- Holds a swivel castor under the truck and slides up and down with it on two upright guide pins.
- Datum: the castor's swivel axis, and the top of the shims on its plate as height 0.
- Castor plate: 82 x 60 mm, 4 mm thick, four 6.6 mm holes on 68 x 46 mm, with 4 mm of shims on top. The 46 mm runs across the truck.
- Guide pins: 40 mm to each side of the axis, across the truck. Each runs in an acetal bush with a 16 mm shank and a 28 mm flange, on which a spring stands.
- Truck's deck: underside at +68 mm; the carrier rises 6 mm from its normal place.
- Worst load: 1.7 kN up through the castor.
- Floor dust and damp mopping; 300 a year.

A flat plate does this job: S355, 12 mm, laser-cut, then drilled, reamed and tapped in a jig and blackened. The 5 mm core holes for M6 are drilled, as they are too small to laser-cut well in 12 mm plate.

Strength doesn't set the thickness. With 1.7 kN in the middle of an 80 mm span, the stress is 850 N × 40 mm / (82 × 12² / 6) = 17 MPa. What needs the 12 mm is the grip on the bushes, which guide the castor, and the thread: M6 gets two diameters of engagement.

The plate is 82 mm wide, like the castor's own. It is 108 mm long, so that the bushes' 28 mm flanges are just carried to its ends. The two 16 mm holes have a lead-in on top, where the bushes are pressed in. Four M6 threads on 68 x 46 mm go right through, so the castor is screwed on from below without nuts.

CAD program (CadQuery, mm):

```python
"""Castor carrier. z = 0 is the floor; the top of the shims, the brief's height 0, is at z = 92. x runs along the truck, y across it."""

import cadquery as cq

LEAD_IN = 0.5
DECK = 12
CASTOR_H = 88
CASTOR_PLATE, CASTOR_HOLES, CASTOR_SHIMS, CASTOR_SHIM_T = (82, 60, 4), (68, 46), 4, 1
CARRIER_Z = CASTOR_H + CASTOR_SHIMS * CASTOR_SHIM_T
CARRIER_L, GUIDE_SPAN = 108, 80
BUSH_D = 16

carrier = (
    cq.Workplane("XY", origin=(0, 0, CARRIER_Z))
    .box(CASTOR_PLATE[0], CARRIER_L, DECK, centered=(True, True, False))
    .edges("|Z")
    .fillet(12)
    # A bored or reamed hole with its lead-in.
    .faces(">Z")
    .workplane(origin=(0, 0, 0))
    .pushPoints([(0, -GUIDE_SPAN / 2), (0, GUIDE_SPAN / 2)])
    .cskHole(BUSH_D, BUSH_D + 2 * LEAD_IN, 90)
    .faces(">Z")
    .workplane(origin=(0, 0, 0))
    .rarray(*CASTOR_HOLES, 2, 2)
    .hole(6)
)

result = carrier
```
